Two of a dispensing machine's belt axes find their zero when a small part on the slide interrupts a slotted light sensor. Design that part, one shape for both axes. Datum: midway between its two fixing points, x toward the sensor.

- It mounts on the upright face of a belt clamp, which has M3 threads at x = ±6.
- The sensor's slot is 6 mm wide and open at the top. Its middle plane lies 0.5 mm in front of the clamp's face, its floor 6.5 mm below the datum and its top 2.5 mm above.
- At the end of travel the sensor's light beam is at x = 28 on one axis and x = 26 on the other. It must be broken at least 1 mm earlier.
- The slide passes at up to 0.5 m/s. The axes face opposite ways.
- 600 a year.

A flat strip is enough: 1 mm steel, 40 x 10 mm, laser-cut, tumbled and zinc plated. At 600 a year no tool is worth making for it.

The tip reaches x = 29. It therefore breaks the beam 1 mm before the end of travel on one axis and 3 mm before it on the other. The 1 mm has nothing to spare, and the holes leave the M3 screws 0.2 mm of play each way, which could cut it to 0.8 mm. So push the strip toward the sensor while its screws are tightened: the tip then stands at x = 29.2.

Lying flat on the clamp, the strip runs in the slot's middle plane with 2.5 mm free on each side. Its lower edge is 5 mm below the screws, which leaves 1.5 mm above the slot's floor.

The two 3.4 mm holes are on the centre line, and nothing is bent, so the same piece can be turned to face either way. The corners have a 1 mm radius.

The model, in OpenSCAD:

```openscad
// Home flag.

$fn = 96;

BOTH = [-1, 1];
CLEAR_3 = 3.4;
FLAG_T = 1;
FLAG_H = 10;
FLAG_TAIL = 11;
FLAG_REACH = 29;
FLAG_SCREWS = 12;
FLAG_R = 1;

module patch(x0, x1, y0, y1) {
    translate([min(x0, x1), min(y0, y1)])
        square([abs(x1 - x0), abs(y1 - y0)]);
}

module pierce(points, d) {
    for (p = points)
        translate(p)
            circle(d = d);
}

module outline() {
    difference() {
        offset(r = FLAG_R)
            offset(delta = -FLAG_R)
                patch(-FLAG_TAIL, FLAG_REACH, -FLAG_H / 2, FLAG_H / 2);
        pierce([for (i = BOTH) [i * FLAG_SCREWS / 2, 0]], CLEAR_3);
    }
}

module flag() {
    linear_extrude(height = FLAG_T, center = true)
        outline();
}

flag();
```
